Each of a small drone's two headlights has a dark grey ring between its lens and the black nose, so 200,000 rings are needed a year. The ring sits in a round cup 10.8 mm across; the cup's floor is the datum. In its middle it holds a domed lens 7.45 mm across, whose straight edge is 1.4 mm high and whose crown is at 3.4 mm. The nose surface crosses the cup's axis 3.6 mm above the floor and is inclined 15.7° to the floor, one way on the left and the opposite way on the right. The floor has a 2.2 mm wide notch running out from its centre hole toward the aircraft's middle, where the nose stands highest above the floor. The ring carries no load beyond handling and knocks.

The ring has to finish flush with a sloping nose on both sides of the aircraft. Its front is cut at 15.7°, so its height runs from about 2 to 5 mm. Everything else is round, so half a turn in the cup makes the same piece fit the other side, and one mould serves both.

The outside is 10.65 mm and the bore 7.6 mm, which leaves 0.075 mm all round for cement at cup and lens. Above the lens's edge the bore widens into a dish that surrounds the dome. A small bevel at the back leads the ring into the cup.

ABS moulds cleanly and takes the sprayed dark grey finish; the cemented seats are masked. The gate is on the back face under the ring's tallest side, which lies over the cup's notch on left and right alike, so its scar neither shows nor lifts the ring off the floor.

CAD program (CadQuery, mm):

```python
"""Lamp bezel. Its axis is z, and it looks toward -z; the rim slopes as the nose does."""

import math
import cadquery as cq

GLUE = 0.15
NOSE_Y = -60.5
NOSE_R = 94
EYE_X = 25.5
CUP_R = 5.4
CUP_Y = -53.4
LENS_R = 3.8

slope = math.degrees(math.asin(EYE_X / NOSE_R))
depth = CUP_Y - (NOSE_Y + NOSE_R - math.sqrt(NOSE_R**2 - EYE_X**2))

above_nose = (
    cq.Workplane("XY")
    .box(20, 20, 10, centered=(True, True, False))
    .rotate((0, 0, 0), (0, 1, 0), -slope)
    .translate((0, 0, -depth))
)

result = (
    cq.Workplane("XZ")
    .polyline([
        (LENS_R, 0),
        (CUP_R - 0.25, 0),
        (CUP_R - GLUE / 2, -0.3),
        (CUP_R - GLUE / 2, -6),
        (CUP_R - 1.0, -6),
        (CUP_R - 1.1, -2.6),
        (LENS_R, -1.3),
    ])
    .close()
    .revolve(360, (0, 0, 0), (0, 1, 0))
    .intersect(above_nose)
)
```
